In a glass lifter, a tilting hub hangs on a pin between two side members under an upright post. This is the left one. Origin: the pin's axis; y runs toward the glass, z up.

- The post's flat side spans y = -136 to -92 mm and ends below at z = 106 mm.
- The pin has a 16 mm neck here, with a 19.85 mm shoulder inside and a nut outside. It must line up with the right-hand member.
- A stop screw's plain 17.9 mm tip passes through at y = -29.6, z = 35.2 mm.
- Load: up to 6.6 kN at the pin, as a pane taken off its middle hangs wholly on one side. A pane that is let go may hit the stop with an estimated 1.5 kN m.
- The frame swings from upright to flat with its face 26 mm from the pin. Upright, it stands at y = 5 mm above z = 63 mm as it turns, and at y = -27 mm above z = 114 mm.
- 200 a year.

The stop sets the strength. At 46 mm from the pin, 1.5 kN m makes 33 kN, and the pin's neck must return it together with the weight: 39 kN. In 9.53 mm S355 plate that is 39,000 / (16 × 9.53) = 256 MPa of bearing, under the yield of 355.

The outline is laser-cut. Round the pin it has a 22 mm radius, which passes the swinging frame with 4 mm to spare. From there it widens to about 98 mm at the post's lower end, where the stop and weight together load it with about 142 MPa. Its rear edge slopes forward to clear the upright frame. The plate overlaps the post by 65 mm, for welding.

The stop hole is drilled to 18 mm, a close fit on the tip, so the plate takes the blow and not the screw's thread. The 16.27 mm pin hole is drilled after welding, in line with the opposite member, because welding would shift it. It leaves a rim for the pin's shoulder to bear on.

The part in CadQuery (millimetres):

```python
"""Left cheek. The brief's y and z run along X and Y here, and the pin's axis is at PIVOT, not at the origin. The comments keep to y and z."""

import math
import cadquery as cq

PLATE = 9.53
PIVOT = (-5, 44)
STOP_HOLE = 18
STOP_RADIUS, STOP_ANGLE = 46, 130  # from the pivot, and from +y toward +z
STOP_AT = (PIVOT[0] + STOP_RADIUS * math.cos(math.radians(STOP_ANGLE)), PIVOT[1] + STOP_RADIUS * math.sin(math.radians(STOP_ANGLE)))
TILT_HOLE = 16.27
BAR_DEPTH = 44.45
BAR_FRONT = -141
CHEEK_RIM, CHEEK_NOSE, CHEEK_BOTTOM, CHEEK_KNEE, CHEEK_TOP = 22, 40, 32, 78, 215
CHEEK_SAG = -70  # y from which the lower edge falls to the rim round the pivot


def on_rim(angle):
    return (PIVOT[0] + CHEEK_RIM * math.cos(angle), PIVOT[1] + CHEEK_RIM * math.sin(angle))


rear = PIVOT[0] + CHEEK_RIM
reach = (PIVOT[0] - CHEEK_SAG, PIVOT[1] - CHEEK_BOTTOM)
fall = math.asin(CHEEK_RIM / math.hypot(*reach)) - math.atan2(reach[1], reach[0])
rim_start = -math.pi / 2 - fall

cheek = (
    cq.Workplane("XY")
    .moveTo(*on_rim(rim_start))
    .threePointArc(on_rim(rim_start / 2), on_rim(0))
    .lineTo(rear, CHEEK_KNEE)
    .lineTo(BAR_FRONT + BAR_DEPTH, CHEEK_TOP)
    .lineTo(BAR_FRONT, CHEEK_TOP)
    .lineTo(BAR_FRONT, CHEEK_BOTTOM)
    .lineTo(CHEEK_SAG, CHEEK_BOTTOM)
    .close()
    .extrude(PLATE)
)
for corner, radius in (((BAR_FRONT, CHEEK_BOTTOM), CHEEK_NOSE), ((rear, CHEEK_KNEE), 20)):
    cheek = cheek.edges("|Z").edges(cq.selectors.NearestToPointSelector((*corner, PLATE / 2))).fillet(radius)

for center, diameter in ((PIVOT, TILT_HOLE), (STOP_AT, STOP_HOLE)):
    cheek = cheek.cut(cq.Workplane("XY").moveTo(*center).circle(diameter / 2).extrude(PLATE))

result = cheek
```
